Pressing a toy dog's nose has to close a switch and feel soft. This is the springy element between nose button and circuit board.

Measure from the board's face, towards the nose. The board has two gold pads, to be bridged by a bought conductive pill, 2.5 mm across and 0.5 mm thick, which this part carries. The head shell holds the part against the board in a seat 8.2 mm across and 0.8 mm deep, with a 6.8 mm hole on through it. A pin of the button, 2.4 mm across, rests 3.95 mm from the board and can move 0.85 mm closer before the button meets its stops.

The switch should close near the middle of that travel, at about 1 N, and the button must never rattle. It will be pressed many thousands of times by small children. Production is 200,000 a year.

Spring and pill holder can be one piece of silicone, which bears repeated bending. It is pressed in a mould on to the pill, so no glue is needed.

The foot is a flange 8 mm across and 0.8 mm thick that fills the shell's seat. From it a conical web about 0.5 mm thick rises to a solid key, 3.4 mm across at the top. The web sets the force; 1 N is an estimate to be tested on samples.

The part is 4.3 mm high and the pin rests at 3.95, so it is pressed by 0.35 mm even when nobody touches the nose. The height of moulded silicone alone varies by about 0.1 mm, and a part that much too low is still pressed by 0.25. At a height of 4.0 mm it would be pressed by only 0.05, and some buttons would rattle. The price is that the web bends further before the switch closes, 0.8 mm instead of 0.5, so the force must be tested on samples of the full height.

Unpressed, the pill hangs 0.8 mm above the pads. The resting pin takes 0.35 of that, so the switch closes after 0.45 mm, about half the travel, and the rubber takes up the other 0.4.

A groove across the foot, 0.8 × 0.25 mm, lets air out and back in. Without it the dome would stick down or respond slowly. If it ended at the foot's rim, inside a seat that the board closes, the air would have no free way out. So both its ends run on, equally wide and deep, up the rim and over the top of the foot, and stop 0.05 mm short of the web. There they reach 0.15 mm into the shell's open 6.8 mm hole.

The part in CadQuery (millimetres):

```python
"""Nose dome."""

import cadquery as cq

GAP = 0.1  # taper of the key, on its radius; half as much for its core over the pill, and between air groove and web
DOME_BASE_D, DOME_BASE, DOME_BORE_D, DOME_KEY_D, DOME_HIGH, DOME_WEB = 8.0, 0.8, 5.4, 3.4, 4.3, 0.5
DOME_KEY_GAP = 0.8  # from pill to pads, unpressed; the button's resting pin takes 0.35 of it
DOME_VENT = (0.8, 0.25)
PILL_D, PILL_THICK = 2.5, 0.5  # carbon pill on the key
ON = (True, True, False)

base, bore, key = DOME_BASE_D / 2, DOME_BORE_D / 2, DOME_KEY_D / 2
tip, shoulder = DOME_KEY_GAP + PILL_THICK, DOME_HIGH - 1.0
dome = (
    cq.Workplane("XZ")
    .polyline([
        (0, tip), (PILL_D / 2, tip), (PILL_D / 2 + GAP / 2, shoulder - 0.7), (key, shoulder - 0.7), (bore, DOME_BASE - 0.2), (bore, 0),
        (base, 0), (base, DOME_BASE), (bore + DOME_WEB, DOME_BASE), (key + GAP, shoulder), (key, DOME_HIGH), (0, DOME_HIGH),
    ])
    .close()
    .revolve(360, (0, 0, 0), (0, 1, 0))
)
dome = dome.cut(cq.Workplane("XY").box(DOME_BASE_D + 1, *DOME_VENT, centered=ON))  # groove for the air, across the foot
across, deep = DOME_VENT
for x, z in ((base - deep, 0), (bore + DOME_WEB + GAP / 2, DOME_BASE - deep)):  # its ends run on up the rim, and over the foot to the shell's hole
    dome = dome.cut(
        cq.Workplane("XY", origin=(0, 0, z))
        .pushPoints([(-x - 0.5, 0), (x + 0.5, 0)])
        .box(1, across, 1, centered=ON)
    )

result = dome
```
